A prosthetic hand's drive plate is held to the wrist on its palm side only. Please design the second tie, behind the motors. Datum, mm: wrist axis x=y=0, z fingerward, y backward.

At the bottom it stands on the wrist plate, face z 22, with an M3 screw coming up at x -2, y 14. At the top it lies in a recess 6.2 wide in the drive plate, floor y 2.5, ending at z 91.5, with an M3 thread at x -2, z 84.

It passes between two ø13 motors with axes at y -0.5; at their lower ends these stand at x -11.6 and 7.6. A circuit board covers it from z 60 to 90, underside y 9.5.

When the wearer leans on the hand, up to 300 N runs down this part. It stays dry inside the shells. One per hand, 100 a year.

The two screw faces are offset, so the part is a cranked strap. Its profile is milled from 7075 in one side view, then drilled and tapped.

A 6 × 6 mm section fits the recess and passes the motors with about 0.8 mm on each side. The upper leg ends at y 8.5, which leaves 1 mm under the board. For the same reason the upper screw is countersunk.

The two legs' centre lines are 8.5 mm apart. If one end took all the bending, 300 N × 8.5 mm on the tapped foot would give 73 MPa, plus 10 MPa of compression, which is low for 7075. The upper end is weaker: the 6.72 mm countersink is wider than the strap and runs out of both its sides. That leaves 13 mm² with a section modulus of 8.9 mm³, centred 9 mm from the foot's axis. All the bending there would give 300 N × 9 mm / 8.9 mm³ = 303 MPa, plus 23 MPa of compression. 7075-T6 yields at about 500 MPa, so it holds. The corners of the crank have radii of 4 and 8 mm. The foot has 6 mm of M3 thread.

CAD program (build123d, mm):

```python
"""Chassis link. Its x = 0 is the middle of the strap, which stands at x = -2 in the hand; y and z are the hand's."""

import math
from build123d import *

SINK_D = 6.72
FOOT_THREAD = 6
WRIST_FACE = 17
PLATE_T = 5
PLATE_TOP = WRIST_FACE + PLATE_T
STRAP_W = 6
STRAP_SEAT = 2.5
STRAP_FOOT_Y = 14
STRAP_SCREW_Z = 84
CUT = Mode.SUBTRACT
Y = Vector(0, 1, 0)
Z = Vector(0, 0, 1)


def outline(plane, lobes):
    """A face bounded, anticlockwise, by tangents from lobe to lobe: (u, v) is a corner, (u, v, r) a circle, hollow if r < 0."""
    lobes, runs, edges = [(*c, 0)[:3] for c in lobes], [], []
    for (u, v, r), (p, q, s) in zip(lobes, lobes[1:] + lobes[:1]):
        t = math.atan2(q - v, p - u) - math.asin((s - r) / math.hypot(p - u, q - v))
        runs.append(((u + r * math.sin(t), v - r * math.cos(t)), (p + s * math.sin(t), q - s * math.cos(t)), t))
    for (u, v, r), before, after in zip(lobes, runs[-1:] + runs, runs):
        if r:
            t = before[2] + math.copysign((math.copysign(1, r) * (after[2] - before[2])) % math.tau, r) / 2
            edges.append(Edge.make_three_point_arc(before[1], (u + r * math.sin(t), v - r * math.cos(t)), after[0]))
        edges.append(Edge.make_line(after[0], after[1]))
    return plane * Face(Wire(edges))


def polygon(plane, corners):
    """A face through corners, anticlockwise; (u, v, r) is a corner filleted to r."""
    lobes = []
    for a, b, c in zip(corners[-1:] + corners, corners, corners[1:] + corners[:1]):
        if len(b) == 3 and b[2]:
            p, q = ((Vector(*e[:2]) - Vector(*b[:2])).normalized() for e in (a, c))
            centre = Vector(*b[:2]) + (p + q) * (b[2] / abs(p.cross(q).Z))
            b = (centre.X, centre.Y, math.copysign(b[2], q.cross(p).Z))
        lobes.append(b)
    return outline(plane, lobes)


def boss(at, along, d, length, mode=Mode.ADD):
    add(Solid.make_cylinder(d / 2, length, Plane(tuple(at), z_dir=tuple(along))), mode=mode)


def sink(at, along, d, angle=90):
    add(Solid.make_cone(d / 2, 0, d / 2 / math.tan(math.radians(angle / 2)), Plane(tuple(at), z_dir=tuple(along))), mode=CUT)


def hole(at, along, d, depth):
    boss(at, along, d, depth, CUT)


def tapped(at, along, d, pitch, depth):
    """A blind thread; the tap drill goes two pitches further."""
    hole(at, along, d, depth)
    hole(at, along, d - pitch, depth + 2 * pitch)
    sink(Vector(*at) + along * (depth + 2 * pitch), along, d - pitch, 140)


back, foot = STRAP_SEAT + STRAP_W, STRAP_FOOT_Y - STRAP_W / 2
with BuildPart() as part:
    extrude(polygon(Plane.YZ, [(foot, PLATE_TOP), (foot + STRAP_W, PLATE_TOP), (foot + STRAP_W, 34, 8), (back, 48, 4), (back, STRAP_SCREW_Z + 4.5), (STRAP_SEAT, STRAP_SCREW_Z + 4.5),
                               (STRAP_SEAT, 46, 8), (foot, 32, 4)]), amount=STRAP_W / 2, both=True)
    tapped((0, STRAP_FOOT_Y, PLATE_TOP), Z, 3, 0.5, FOOT_THREAD)
    hole((0, back, STRAP_SCREW_Z), -Y, 3.4, STRAP_W)
    sink((0, back, STRAP_SCREW_Z), -Y, SINK_D)

result = part.part
```
